A sprinkler's arm swings on this pin about ten times a second, with sandy water as the only lubricant.

Heights are from the top of the body's boss, z = 0. The boss is acetal, with a blind hole of 3.95 mm diameter, 10.8 mm deep to the start of its drill point. A pocket in the boss's back cuts right across this hole from z = -8.8 to -5.5, and leaves a closed ring above and below. The arm's hub, bored 4.3 mm, turns between z = 0 and 26.5. An acetal cap above it has a 4.75 mm through hole from z = 26.5 to 35.7. Cap and pin are put together first and then go onto the body in one straight stroke; afterwards the pin must not turn or creep out. It may stand up to 5 mm above the cap.

A dragged hose can knock the top sideways with 100 N, which the cap and the frame's legs share. We need 300,000 a year.

Two diameters make the assembly simple. The 4 mm shank passes the cap's hole freely, and only the last part, 4.8 mm across, grips there, over 8 mm. The tip goes 11 mm deep into the boss and bottoms on the drill point; the two rings grip it over about 6.5 mm in all. Both fits are 0.05 mm tight on the plain diameter. Smooth ends would hold by friction alone, which fades as acetal creeps, so both have straight knurls against turning: on the lowest 10 mm, clear of the hub, and on the 8 mm that grip in the cap. Rolling lifts their crests to 4.1 and 4.9 mm, 0.15 mm more than the holes, so that they bite into the acetal. Straight knurls hardly hold the pin lengthwise: against creeping out it still relies on friction, and that needs a pull test on aged samples. The tip still passes the hub's bore with 0.2 mm to spare.

The hub runs on the plain shank with 0.3 mm of play. Stainless 304 gives it a hard, rust-free surface.

For this number I extrude the shank from 4.8 mm wire in one blow, a 31% cut in area, so nothing is turned away. The knurls are then rolled, one end after the other. Tapers at the tip and at the step lead it into the holes. It stands 4.2 mm above the cap.

Alone, the pin would see 100 N × 39.9 mm / 6.28 mm³ = 635 MPa in the knock. It relies on the cap and legs for support, and that needs a test.

The part in CadQuery (millimetres):

```python
"""Pivot pin. Here z = 0 is the cap's top face, 35.7 mm above the top of the boss."""

import cadquery as cq

EDGE = 0.4  # broken edges and lead-ins
SEAL_T = 1
WEAR_T = 1.5
HEAD_H = 6.5
FLANGE_T = 1.5
SLEEVE_L = 34.5
LIFT_FITTED = 5.5
COLLAR_LID = 1.5
BOSS_H = 30
STUD_Z = 56.5
PIN_D, PIN_HEAD_D, PIN_HEAD_H = 4, 4.8, 4.2
PIN_GRIP = 11
PIN_HEAD_GRIP = 8
KNURL_L = 10  # on the tip; the hub runs on the plain shank above
KNURL_D, KNURL_HEAD_D = PIN_D + 0.1, PIN_HEAD_D + 0.1  # over the crests, which rolling lifts
KNURL_DEPTH = 0.16
CAP_H = 18.5
DISC_H = 1
CAP_BOSS_Z = 10.3
STACK_Z = HEAD_H + FLANGE_T
SLEEVE_Z = STACK_Z + 2 * SEAL_T + WEAR_T
LIFT_Z = SLEEVE_Z + SLEEVE_L + WEAR_T
BODY_Z = LIFT_Z + LIFT_FITTED + COLLAR_LID
ARM_Z = BODY_Z + BOSS_H
CAP_Z = BODY_Z + STUD_Z - CAP_BOSS_Z
PIN_Z = CAP_Z + CAP_H + DISC_H
PIN_L = PIN_Z - ARM_Z + PIN_GRIP


def turned(*outline):
    """A solid of revolution about z from (radius, z) corners."""
    return cq.Workplane("XZ").polyline(outline).close().revolve(360, (0, 0), (0, 1))


def knurl(d, grooves, bottom, top):
    """The straight V grooves of a knurl that measures d over its crests."""
    return cq.Workplane("XY", origin=(0, 0, bottom)).polarArray(d / 2, 0, 360, grooves).polygon(4, 2 * KNURL_DEPTH).extrude(top - bottom)


PIN_OUTLINE = [(0, -PIN_L), (PIN_D / 2 - EDGE, -PIN_L), (KNURL_D / 2, 2 * EDGE - PIN_L), (KNURL_D / 2, KNURL_L - EDGE - PIN_L), (PIN_D / 2, KNURL_L - PIN_L),
               (PIN_D / 2, -PIN_HEAD_GRIP - 2 * EDGE), (KNURL_HEAD_D / 2, -PIN_HEAD_GRIP), (KNURL_HEAD_D / 2, -EDGE), (PIN_HEAD_D / 2, 0),
               (PIN_HEAD_D / 2, PIN_HEAD_H - EDGE), (PIN_HEAD_D / 2 - EDGE, PIN_HEAD_H), (0, PIN_HEAD_H)]

result = turned(*PIN_OUTLINE)
result = result.cut(knurl(KNURL_D, 25, -PIN_L, KNURL_L - EDGE / 2 - PIN_L))  # grips in the boss
result = result.cut(knurl(KNURL_HEAD_D, 30, -PIN_HEAD_GRIP - 2 * EDGE, -EDGE / 2))  # grips in the cap
```
